- Problem: M4 screws hold a glass-filled nylon wheel hub to an aluminium carrier, and the nylon would creep under their clamp.
- The hub is 4.5 mm thick at the screws. Its holes can be moulded to any size up to 8 mm.
- On the outside, each screw has a washer 9 mm across. On the inside is the carrier's flat face.
- Clamp: about 3 kN a screw.
- The part must stay in the hub when the wheel is off.
- Puddles and mud.
- Six in each wheel, 6,000 a year.

A metal tube as long as the hub is thick takes the clamp from washer to carrier, and the nylon keeps only what it needs to stay put.

The length is therefore 4.5 mm, faced to size. The bore is 4.3 mm, to clear the M4 screw. The outside is 7.08 mm over a knurl, for a 7 mm hole, and the knurl holds the sleeve in the hub when the wheel is off.

The ends are the smallest section, since both outer edges have 0.3 mm chamfers to lead into the plastic. There, 3,000 N on π/4 × (6.48² − 4.3²) = 18.5 mm² gives 162 MPa. Clamped directly, the nylon under the washer would carry about 60 MPa all the time.

Stainless 303 resists the wet and cuts freely, so the sleeves are turned, drilled and parted from bar.

The part in build123d (millimetres):

```python
"""Rim sleeve."""

import math
from build123d import *

OUTPUT_Z = -16.5
CLEARANCE = {2.5: 2.9, 3: 3.4, 4: 4.3}
RIM_HUB_Z = -21
SLEEVE_D = 7


def broken(points):
    """A closed outline with its corners broken: (x, y, radius of the arc that ends there, positive if anticlockwise)."""
    out = []
    for k, (x, y, *mark) in enumerate(points):
        if not mark:
            out.append((x, y, 0))
            continue
        here, size = Vector(x, y), float(mark[0][1:])
        back, on = ((Vector(*points[i % len(points)][:2]) - here).normalized() for i in (k - 1, k + 1))
        rounded = mark[0][0] == "R"
        leg = size / math.tan(math.radians(back.get_angle(on)) / 2) if rounded else size
        a, b = here + back * leg, here + on * leg
        out += [(a.X, a.Y, 0), (b.X, b.Y, math.copysign(size, on.cross(back).Z) if rounded else 0)]
    return out


def outline(points, plane=Plane.XY):
    path = broken(points)
    with BuildSketch(plane) as sketch:
        with BuildLine():
            for (x0, y0, _), (x1, y1, radius) in zip(path[-1:] + path, path):
                if radius:
                    RadiusArc((x0, y0), (x1, y1), -radius)
                else:
                    Line((x0, y0), (x1, y1))
        make_face()
    return sketch.sketch


def section(points):
    """A half section to revolve about z."""
    return outline(points, Plane.XZ)


SLEEVE_L = OUTPUT_Z - RIM_HUB_Z
SLEEVE = [(CLEARANCE[4] / 2, 0), (SLEEVE_D / 2 + 0.04, 0, "C0.3"), (SLEEVE_D / 2 + 0.04, SLEEVE_L, "C0.3"), (CLEARANCE[4] / 2, SLEEVE_L)]

# Knurled, and takes the screw's clamp load off the plastic
with BuildPart() as sleeve:
    revolve(section(SLEEVE), Axis.Z)

result = sleeve.part
```
